A robot's wrist bends up and down and from side to side with two small drives. One part holds both, at right angles.

- Datum: centre of the first drive; x toward the hand.
- First drive: axis along y, output face at y = 20. Second: centred at x = 46, axis along z, output face at z = 20.
- Each is 45.4 mm in diameter and 40 long, with a 34 mm pilot and a shoulder 7 mm behind its output face. Four M2.5 screws on radius 19.7, in line with the block's axes.
- Links turn ±92.5° on both output faces: nothing beyond y = 20 where x is under 25, or beyond z = 20 where x is over 21.
- Two outer shells are held by M2.5 screws at (19.6, 16.3, -20.5) and (26.4, -20.5, 16.3), on flanks that taper by 7° toward the middle.
- Peak torque 5 N m on each axis; 3 kg in the hand, 83 mm beyond the second axis.
- 2,000 a year, the same part for both arms.

The drives' centres are 46 mm apart and each is 45.4 mm thick, so only 0.6 mm is left between them. No wall fits there. The block has to go round the outside, and the one place where both mounting faces come near each other is the corner at y and z of 13 to 19.5 mm.

So I use two 4 mm rings, one on each drive's shoulder, and thicken both to 6.5 mm where they run together in that corner. The thick part stops at 19.5 mm, which leaves 0.5 mm to the links that turn past it. A notch in each thick part leaves room for the nearest screw head.

The two halves are the same shape turned over. The block is not its own mirror image, but on the other arm the whole wrist is turned half round about x, so one block serves both arms. I mill it from 7075-T6: the pilot bores must be square to each other, and the narrow corner carries the whole hand. The 7° flanks carry the tapped holes for the shells.

The part in CadQuery (millimetres):

```python
"""Wrist block. Two rings at right angles, for the pitch and yaw drives."""

import math
import cadquery as cq

WRIST_SPAN = 46
CLEARANCE = {2: 2.4, 2.5: 2.9, 3: 3.4, 4: 4.5, 5: 5.5}

# Small drive
R = 22.7
NOSE = 17
LENGTH = 40
Z_SHOULDER = -7
PLATE = 4
MOUNT_SIZE, MOUNT_R = 2.5, 19.7
PROUD = 0.5

GROOVE = 7
WRIST_FACE = LENGTH / 2
WRIST_RING = (WRIST_FACE + Z_SHOULDER, WRIST_FACE + Z_SHOULDER + PLATE)
WRIST_TAPER = 7  # the flanks of the wrist run together by this angle


def polar(r, angle):
    return r * math.cos(math.radians(angle)), r * math.sin(math.radians(angle))


def flank(along):
    """A point (x, z) on the flank, at a distance from where it leaves the ring."""
    c, s = polar(1, WRIST_TAPER)
    return R * s + along * c, -R * c + along * s


low, top = WRIST_RING[0], WRIST_FACE - PROUD
corner, end = flank(20.2), 24.5
inner = 16.5
blend = 3.3
shoulder = polar(R, math.degrees(math.atan2(top, end) + math.acos(R / math.hypot(end, top))))

face = cq.Workplane("XZ", origin=(0, top, 0))

half = (
    face.moveTo(*flank(0))
    .lineTo(*corner)
    .lineTo(end, 0)
    .lineTo(end, low - blend)
    .tangentArcPoint((blend, blend))
    .lineTo(WRIST_SPAN - inner, low)
    .lineTo(WRIST_SPAN - inner, top)
    .lineTo(end, top)
    .lineTo(*shoulder)
    .threePointArc((-R, 0), flank(0))
    .close()
    .extrude(top - low)
)

# The ring is thinner than the arm, and a groove runs into the arm
half = half.cut(face.center(inner - 50, 0).rect(100, 100).extrude(top - WRIST_RING[1]))
groove_length = MOUNT_R - 0.5
half = half.cut(
    face.center(groove_length / 2, 0)
    .slot2D(groove_length + GROOVE, GROOVE)
    .extrude(top - WRIST_RING[1])
)

# The pilot bore and screw holes of a plate that lies on the nose ring's shoulder
half = half.cut(face.circle(NOSE).extrude(top - low))
half = half.cut(
    face.polarArray(MOUNT_R, 0, 360, 4)
    .circle(CLEARANCE[MOUNT_SIZE] / 2)
    .extrude(top - low)
)

# Screw hole in the flank
seat_x, seat_z = flank(17)
out_z, out_x = polar(1, WRIST_TAPER)
wrist_seat = cq.Plane(
    origin=(seat_x, (low + top) / 2, seat_z), xDir=(0, 1, 0), normal=(out_x, 0, -out_z)
)
half = half.cut(cq.Workplane(wrist_seat).circle(MOUNT_SIZE / 2).extrude(-5.5))

# turns the pitch half of the wrist into the yaw half
twin = half.rotate((WRIST_SPAN / 2, 0, 0), (WRIST_SPAN / 2, 1, 1), 180)

result = half.union(twin)
```
